- Half of a toothed coupling, on the input shaft of a gear reducer. Datum: the shaft's end, minus away from the motor.
- Shaft 19.03, with a key 4.76 square and 25.4 long, its top 11.6 from the axis. The hub must not creep along the shaft.
- A floating plastic sleeve covers it from −11.2 to the end. The sleeve has 24 internal teeth, module 1.5, 20° pressure angle, 33.6 across the tips and 39.6 across the roots.
- The sleeve is pushed on blind, from the motor's side.
- A tool reaches the hub only through an 11.5 hole in the side of the surrounding bell, centred at −4.15, before the sleeve goes on.
- Torque 4.1 N·m at 1,750 rpm, both ways, dry.
- 4,000 a year.

The teeth carry little, 4.1 / 0.018 = 228 N in all, so the key and screw decide the size. I use C45, turned, broached, toothed and tapped.

The hub is 39 outside and 14.3 wide, so the sleeve's 11.2 of cover lies wholly on teeth. The teeth are 0.15 thin, which adds play for misalignment. On the motor's side a 90° vee in each gap points the tooth ends, so the sleeve finds its mesh without being seen.

The keyway runs right through and clears the key's top by 0.2. Over it, 4.3 of metal remains below the tooth root for a No. 8-32 set screw that bears on the key and stops the hub creeping. The screw sits at mid-width, −7.15, within reach of the side hole. A 4.76 long screw ends 16.35 from the axis, just under the sleeve's tooth tips at 16.8.

CAD program (FreeCAD, mm):

```python
"""Worm hub. The origin is on the axis at mid-width, at −7.15 from the shaft's end; +z points to the motor."""

import math
import FreeCAD as App
import Part
from FreeCAD import Vector

PRESSURE_ANGLE = 20
SET_THREAD = (4.17, 0.794)  # No. 8-32 UNC
IN_KEY = 4.76
KEY_PLAY = 0.2
KEY_SLIP = 0.05
IN_D = 19.05
IN_KEY_DEPTH = 2.7
HUB_MODULE, HUB_TEETH, HUB_WIDTH, HUB_BEVEL, HUB_BACKLASH = 1.5, 24, 14.3, 1, 0.15
POINT = 2.5  # depth of the vees that point the teeth

ORIGIN, X_AXIS, Z_AXIS = Vector(0, 0, 0), Vector(1, 0, 0), Vector(0, 0, 1)


def polygon_face(points):
    return Part.Face(Part.makePolygon(points + points[:1]))


def turned(corners):
    """A solid of revolution about z through corners (diameter, z)."""
    section = polygon_face([Vector(d / 2, 0, z) for d, z in corners])
    return section.revolve(ORIGIN, Z_AXIS, 360)


def spline(points):
    curve = Part.BSplineCurve()
    curve.interpolate(points)
    return curve.toShape()


def gear_outline(module, teeth, thinning, tip_d, root_d):
    """Involute teeth, the first one on +x."""
    pitch_r, alpha = module * teeth / 2, math.radians(PRESSURE_ANGLE)
    base_r = pitch_r * math.cos(alpha)

    def polar(r, angle):
        return Vector(r * math.cos(angle), r * math.sin(angle), 0)

    def flank(r, tooth, side):
        phi = math.acos(min(base_r / r, 1))
        half = (math.pi * module / 2 - thinning) / (2 * pitch_r) + math.tan(alpha) - alpha - math.tan(phi) + phi
        return polar(r, 2 * math.pi * tooth / teeth + side * half)

    radii = [(root_d + (tip_d - root_d) * k / 5) / 2 for k in range(6)]
    edges = []
    for tooth in range(teeth):
        rising, falling = ([flank(r, tooth, side) for r in radii] for side in (-1, 1))
        tip = polar(tip_d / 2, 2 * math.pi * tooth / teeth)
        root = polar(root_d / 2, 2 * math.pi * (tooth + 0.5) / teeth)
        edges += [
            spline(rising),
            Part.Arc(rising[-1], tip, falling[-1]).toShape(),
            spline(falling[::-1]),
            Part.Arc(falling[0], root, flank(radii[0], (tooth + 1) % teeth, -1)).toShape(),
        ]
    return Part.Face(Part.Wire(edges))


HUB_PITCH_D = HUB_MODULE * HUB_TEETH
HUB_D, HUB_ROOT_D = HUB_PITCH_D + 2 * HUB_MODULE, HUB_PITCH_D - 2.5 * HUB_MODULE


def key_top(shaft_d):
    return shaft_d / 2 - IN_KEY_DEPTH + IN_KEY


def vee(length):
    """A 90 degree groove along x in the face z = 0. One in each gap points the teeth, so that they find their mesh."""
    section = polygon_face([Vector(0, 0, -POINT), Vector(0, POINT, 0), Vector(0, -POINT, 0)])
    return section.extrude(Vector(length, 0, 0))


def in_gaps(shape):
    """Copies of shape, its origin at the root of each gap in the upper face and its x outward."""
    first = shape.translated(Vector(HUB_ROOT_D / 2, 0, HUB_WIDTH / 2))
    return [first.rotated(ORIGIN, Z_AXIS, (gap + 0.5) * 360 / HUB_TEETH) for gap in range(HUB_TEETH)]


shaft_d = IN_D

side = [(shaft_d, HUB_WIDTH / 2), (HUB_D - 2 * HUB_BEVEL, HUB_WIDTH / 2), (HUB_D, HUB_WIDTH / 2 - HUB_BEVEL)]
blank = turned(side + [(d, -z) for d, z in reversed(side)])
blank = blank.rotated(ORIGIN, Z_AXIS, 180 / HUB_TEETH)  # puts the seam in a gap, off the teeth

outline = gear_outline(HUB_MODULE, HUB_TEETH, HUB_BACKLASH, HUB_D + 0.4, HUB_ROOT_D)
upper = outline.extrude(Vector(0, 0, HUB_WIDTH / 2))
lower = outline.extrude(Vector(0, 0, -HUB_WIDTH / 2))
hub = upper.fuse(lower).removeSplitter().common(blank)

groove = vee(HUB_D / 4)
groove_end = Part.makeCone(0, POINT, POINT, Vector(0, 0, -POINT))
hub = hub.cut(in_gaps(groove))
hub = hub.cut(in_gaps(groove_end))

key_width = IN_KEY + KEY_SLIP
keyway = Part.makeBox(
    key_top(shaft_d) + KEY_PLAY, key_width, HUB_WIDTH, Vector(0, -key_width / 2, -HUB_WIDTH / 2)
)
set_hole = Part.makeCylinder(SET_THREAD[0] / 2, HUB_D, ORIGIN, X_AXIS)

result = hub.cut(keyway).cut(set_hole)
Part.show(result)
```
